We need a brace between a folding arm's clevis and the side rail of a spraying drone. Datum: the middle of the fold pin; x outboard, y away from the craft's middle, z up. The pin is 10 mm thick and leans 11°, its top toward +y.

- Clevis: the lower ear's underside is square to the pin, 41 mm down it. It has M5 threads 30 mm inboard, 2 mm toward +y, and 56 mm inboard, 8 mm toward −y. The clevis foot ends 36 mm toward −y.
- A lock plunger, 14 mm across, stands under the ear at (−2, 25).
- Rail: outer face at x −84, z ±25, with M5 nuts at y −78 and −126, z −12.
- Disc springs, 20 mm across, press 1.35 kN against the brace round the pin.

Peak thrust pulls the ear along the arm, 41.5° from x, or pushes it where the brace is turned over; take 0.8 kN as the brace's share. Outdoors, in spray drift. 300 a year, used upright and turned over.

The two faces to be joined differ by 11° in one direction and 90° in another, so one sheet with a kink and a flange does it. I laser-cut it from 3 mm 5052, which bends cold and stands up to spray.

The tab lies flat on the ear. It ends at y 14, short of the plunger, and the pin passes a 10.5 mm hole, so the disc springs clamp the sheet as well. The kink comes 40 mm from the pin, just past the clevis foot. From there the plate runs level and turns up 30 mm along the rail.

The 0.8 kN has 0.6 kN across the plate and 0.53 kN along it. About 58 mm from the pin, where the flange starts, the section is 54 mm deep and its middle lies 45 mm inboard of the pin. So the two parts bend it opposite ways, with 35 and 24 N·m: with the direct pull, about 11 MPa. The plate tapers toward its far end, where less moment is left.

On its own, the flange would be too weak. The 0.6 kN pulls at its foot, 22 mm below the rail screws: 13 N·m across 3 mm sheet, or 140 MPa even if its whole length shared it. But the pull aims at the first screw, and there the bare sheet would come to about the 190 MPa at which 5052-H32 yields. So a 6 mm aluminium strip, 70 × 22 mm, lies under the heads of both rail screws, with its lower edge at z −25, level with the rail's. It is a loose piece with two 5.5 mm holes, 48 mm apart and 13 mm above that edge. The program draws the sheet alone, so the strip must be cut to these sizes. The sheet now bends at the strip's edge, only 9 mm from the pull: 5.5 N·m, or 50 MPa over the whole length, and about 150 MPa even if a third of it took everything. At the screws the strip is twice as thick as the sheet, so it would see only about 50 MPa if it bore the 13 N·m alone.

The strip takes M5x16 screws. These reach 7 mm past the rail's outer face; 1 mm more would press a tip into the power lead that runs 7.5 mm behind that face.

The rail holes are 6 mm for M5, since two bends add up their errors there; the ear holes stay at 5.5 mm.

CAD program (CadQuery, mm):

```python
"""Right stay."""

from math import radians, tan
import cadquery as cq

CLEAR = {3: 3.4, 4: 4.5, 5: 5.5, 6: 6.6, 8: 8.4}
PIN_X = 250
PIN_LEAN = 11  # every fold pin leans aft: front arms fold down, rear arms up
BODY_X = 166
FOOT_X = PIN_X - BODY_X
SLOT = 34
EAR = 7
EAR_END = 20
PIN_D = 10
STAY, STAY_R, STAY_KINK, STAY_END, STAY_FLANGE = 3, 3, -40, -140, 30
STAY_SCREWS = [(-30, 2), (-56, -8)]
STAY_RAIL_Y, STAY_RAIL_Z = (-78, -126), -12  # a loose 6 mm strip under these screws' heads backs the flange

STAY_TAB = cq.Location((0, 0, 0), (1, 0, 0), -PIN_LEAN) * cq.Location((0, 0, -SLOT - EAR))
STAY_KINK_AT = cq.Vector(*(STAY_TAB * cq.Location((0, STAY_KINK, 0))).toTuple()[0])
STAY_INNER_X, STAY_KINK_X, STAY_FLANGE_Y = -FOOT_X + 12, -4, -66

SETBACK = (STAY_R + STAY) * tan(radians(PIN_LEAN / 2))
level = STAY_KINK_AT.z
kink_y = STAY_KINK_AT.y - SETBACK
edge = -FOOT_X + STAY + STAY_R


def stay_tab():
    """The part that lies on the ear, from the start of the kink."""
    start = STAY_KINK + SETBACK
    tab = (
        cq.Workplane("XY")
        .polyline([(STAY_INNER_X, start), (STAY_KINK_X, start), (EAR_END - 3, -10), (EAR_END - 3, 14), (STAY_INNER_X, 14)])
        .close()
        .extrude(-STAY)
        .edges("|Z and >X").fillet(12)
        .edges("|Z and <X and >Y").fillet(4)
        .faces(">Z").workplane(origin=(0, 0, 0))
        .pushPoints([(0, 0)]).hole(PIN_D + 0.5)
        .faces(">Z").workplane(origin=(0, 0, 0))
        .pushPoints(STAY_SCREWS).hole(CLEAR[5])
    )
    return cq.Workplane(obj=tab.val().moved(STAY_TAB))


def stay_plate():
    """The level part, from the end of the kink to the start of the flange's bend."""
    middle = level - STAY / 2
    return (
        cq.Workplane("XY", origin=(0, 0, level))
        .polyline([
            (STAY_KINK_X, kink_y),
            (STAY_INNER_X, kink_y),
            (STAY_INNER_X, STAY_FLANGE_Y),
            (edge, STAY_FLANGE_Y),
            (edge, STAY_END),
            (edge + 4, STAY_END),
        ])
        .close()
        .extrude(-STAY)
        .edges(cq.selectors.NearestToPointSelector((STAY_INNER_X, STAY_FLANGE_Y, middle))).fillet(2)
        .edges(cq.selectors.NearestToPointSelector((edge + 4, STAY_END, middle))).fillet(3)
    )


def stay_flange():
    """The upright part, from the end of its bend."""
    foot, top = level + STAY_R, level + STAY_FLANGE
    holes = (
        cq.Workplane("YZ", origin=(-FOOT_X, 0, 0))
        .pushPoints([(y, STAY_RAIL_Z) for y in STAY_RAIL_Y])
        .circle(CLEAR[5] / 2 + 0.25)
        .extrude(STAY)
    )
    return (
        cq.Workplane("XY", origin=(-FOOT_X, STAY_END, foot))
        .box(STAY, STAY_FLANGE_Y - STAY_END, top - foot, centered=False)
        .edges("|X and >Z").fillet(5)
        .cut(holes)
    )


def bracket_stay():
    kink = (
        cq.Workplane("XZ", origin=(0, kink_y, 0))
        .moveTo(STAY_INNER_X, level - STAY)
        .rect(STAY_KINK_X - STAY_INNER_X, STAY, centered=False)
        .revolve(PIN_LEAN, (0, level - STAY - STAY_R), (-1, level - STAY - STAY_R))
    )
    bend = (
        cq.Workplane("YZ", origin=(edge, 0, 0))
        .moveTo(STAY_END, level - STAY)
        .rect(STAY_FLANGE_Y - STAY_END, STAY, centered=False)
        .revolve(90, (0, level + STAY_R), (1, level + STAY_R))
    )
    return stay_plate().union(kink).union(stay_tab()).union(bend).union(stay_flange())


result = bracket_stay()
```
